This is the forward end of a watertight electronics housing on an uncrewed boat. Cables from the batteries and the bow enter through it.

1. It closes an aluminium trough, 476 mm wide inside, with a 2 mm floor and 2 mm inside corners. Datum: the floor's underside on the centreline.
2. The trough's side flanges lie with their tops 132 mm up. They are flat from 242 mm outward and run 20 mm past this wall.
3. A foam gasket, 10 mm wide, must continue across this end, 2 to 12 mm outside the wall.
4. Threaded fittings, all 42 mm up: M32 at 190 mm to each side, M20 at 140 mm and M12 at 40 mm to port. Locking rings are 6 mm larger than their threads and are turned by hand.
5. Salt spray.
6. 80 sets a year.

The gasket needs a level track right round, so the wall must bring its own piece of rim. I cut it from 2 mm 5052-H32, fold one lip outward and weld it into the trough.

The wall is 476 mm wide and stands on the floor. Its lower corners are rounded to 2 mm so that they seat in the trough's bends.

The lip's top is flush with the side flanges, 132 mm up, and reaches 20 mm out. With a 2 mm inside radius the bend ends 2 mm outside the wall, exactly where the gasket begins. The lip is 484 mm long, wider than the wall, so that it meets the flat part of the flanges. The bend is only as long as the wall, so a plain lip would leave a hole of 4 x 2 mm open at each end of it, inside the gasket, and let water in. An ear at each end of the lip therefore runs back 2 mm beside the bend, to the wall's outer face, and fills the hole. A laser slit of 0.2 mm parts it from the bend, so that it stays level with the lip. The gaps left round the ears are under 0.6 mm wide. They are welded shut with the lip's seams, and all is dressed flush before the gasket goes on.

Each fitting gets a hole 0.5 mm over its thread. The tightest pair is 50 mm apart, which leaves 18 mm between locking rings for fingers.

CAD program (build123d, mm):

```python
"""Control fore wall, drawn about its outer face, which lies at y = 0 and looks to -y.

The underside of the trough's floor lies at z = 410, and +x is to port; the table of ports counts x to starboard.
"""

from math import hypot, radians, tan
from build123d import *

def tand(a):
    return tan(radians(a))


SIDES = (-1, 1)  # port, starboard
BEND_R = {2: 2, 3: 4, 4: 5}  # inside radius for each sheet
PLUG_THREAD = 12
FRAME_Z = 548
RAIL_T = 4
SWITCH_X = 151
POLE_PITCH = 30
SKIN_T = 2
EAR_SLIT = 0.2  # the laser's cut between the bend and the lip's ears; welded shut
SPACER_T = 4
BOX_X, BOX_FLOOR_Z, BOX_LIP = 240, 410, 20
RAIL_UNDER = FRAME_Z - RAIL_T
BOX_TOP = RAIL_UNDER - SPACER_T + SKIN_T
PORT_Z, GLAND_THREAD, MAIN_THREAD = 452, 12, 16
CONNECTORS = {  # thread, cable, insert; a plug fits no socket of another kind
    "Pack": (32, 16, "2 poles 70 A and 2 signal poles"),
    "Thruster": (20, 8, "2 poles 25 A and 2 signal poles, key A"),
    "Link": (20, 12, "12 shielded poles, key B"),
    "Projector": (20, 12, "6 poles, key C"),
    "Receiver": (25, 14, "26 shielded poles"),
    "Supply": (16, 7, "3 poles 12 A, key A"),
    "Inertial": (16, 7, "12 poles, key B"),
    "Radio": (12, 6, "T-coded, 4 poles 12 A"),
    "Network": (12, 6, "X-coded, 8 poles"),
    "Light": (12, 6, "A-coded, 3 poles 4 A"),
    "Probe": (12, 7, "B-coded, 5 poles"),
}
PORT_THREAD = {**{kind: row[0] for kind, row in CONNECTORS.items()}, "Coax": GLAND_THREAD, "Stop": GLAND_THREAD, "Main": MAIN_THREAD, "Vent": PLUG_THREAD}  # three glands and a vent
SWITCH_GLANDS = {"Main": tuple(SWITCH_X + s * POLE_PITCH / 2 for s in SIDES), "Stop": (SWITCH_X,)}
BOX_PORTS = {  # x of each socket and gland
    ("payload", 0): {"Receiver": (-200,), "Projector": (-160,), "Probe": (-120,), "Inertial": (-40,)},
    ("payload", 1): {"Link": (-170,), "Supply": (-127,)},
    ("control", 0): {"Pack": (-214, 214), "Thruster": (-214, 214), "Vent": (0,), "Supply": (-127,), "Radio": (-60,), "Network": (-20,), "Light": (20,), "Coax": (60,), **SWITCH_GLANDS},
    ("control", 1): {"Pack": (-190, 190), "Link": (-140,), "Coax": (-40,)},
}
PORT_ROWS = {("control", 0): {"Pack": 438, **dict.fromkeys(("Thruster", "Stop", "Vent"), 482)}}  # z of those that lie below and above the rest


def upright(y=0):
    """A plane square to y, at y: its x is x and its y is z; it extrudes to -y."""
    return Plane.XZ.offset(-y)


def setback(angle, t):
    """From the outside corner of a bend to the start of its radius."""
    return (BEND_R[t] + t) * tand(abs(angle) / 2)


def fold(panel, at, span, angle, t, turn=0):
    """Bends the sheet along x = at of the panel, turned about its normal; returns the next panel, whose x runs on from the bend."""
    base = Plane(panel.location * Rot(0, 0, turn))
    edge = Face(Wire.make_polygon([base.from_local_coords((at, y, z)) for y, z in ((span[0], 0), (span[1], 0), (span[1], t), (span[0], t))]))
    lift = t + BEND_R[t] if angle > 0 else -BEND_R[t]
    revolve(edge, Axis(base.from_local_coords((at, 0, lift)), base.y_dir * (-1 if angle > 0 else 1)), abs(angle))
    return Plane(base.location * Pos(at, 0, lift) * Rot(0, -angle, 0) * Pos(0, 0, -lift))


def outline(points, radii=None):
    """A polygon with some of its corners rounded: radii is one radius, or {corner's number: radius}."""
    if sum(a[0] * b[1] - b[0] * a[1] for a, b in zip(points, [*points[1:], points[0]])) < 0:
        face = Face(Wire.make_polygon([(*p, 0) for p in points[::-1]]))
    else:
        face = Face(Wire.make_polygon([(*p, 0) for p in points]))
    radii = radii if isinstance(radii, dict) else dict.fromkeys(range(len(points)), radii) if radii else {}
    for k, r in radii.items():
        face = face.fillet_2d(r, [min(face.vertices(), key=lambda v: hypot(v.X - points[k][0], v.Y - points[k][1]))])
    return face


def strip(x0, x1, y0, y1, radii=None):
    return outline([(x0, y0), (x1, y0), (x1, y1), (x0, y1)], radii)


def pad(plane, face, t, holes=(), mode=Mode.ADD):
    """Extrudes the face from the plane, with round holes (x, y, diameter)."""
    for x, y, d in holes:
        face -= Face(Wire.make_circle(d / 2)).moved(Pos(x, y))
    extrude(plane * face, t, dir=plane.z_dir, mode=mode)


def port_z(name, fore, kind):
    return PORT_ROWS.get((name, fore), {}).get(kind, PORT_Z)


name = "control"
fore = 1

t, back, x = SKIN_T, setback(90, SKIN_T), BOX_X - SKIN_T
holes = [(-at if fore else at, port_z(name, fore, kind), PORT_THREAD[kind] + 0.5) for kind, places in BOX_PORTS[name, fore].items() for at in places]
with BuildPart() as end:
    wall = upright(t)
    pad(wall, strip(-x, x, BOX_FLOOR_Z + t, BOX_TOP - back, {0: BEND_R[t], 1: BEND_R[t]}), t, holes)
    lip = fold(wall, BOX_TOP - back, (-x, x), 90, t, turn=90)
    pad(lip, strip(0, BOX_LIP + t - back, -x - back, x + back), t)
    for s in SIDES:  # ears beside the bend fill the corners between wall, trough and flange
        pad(lip, strip(t - back, 0, s * (x + EAR_SLIT), s * (x + back)), t)

result = end.part
```
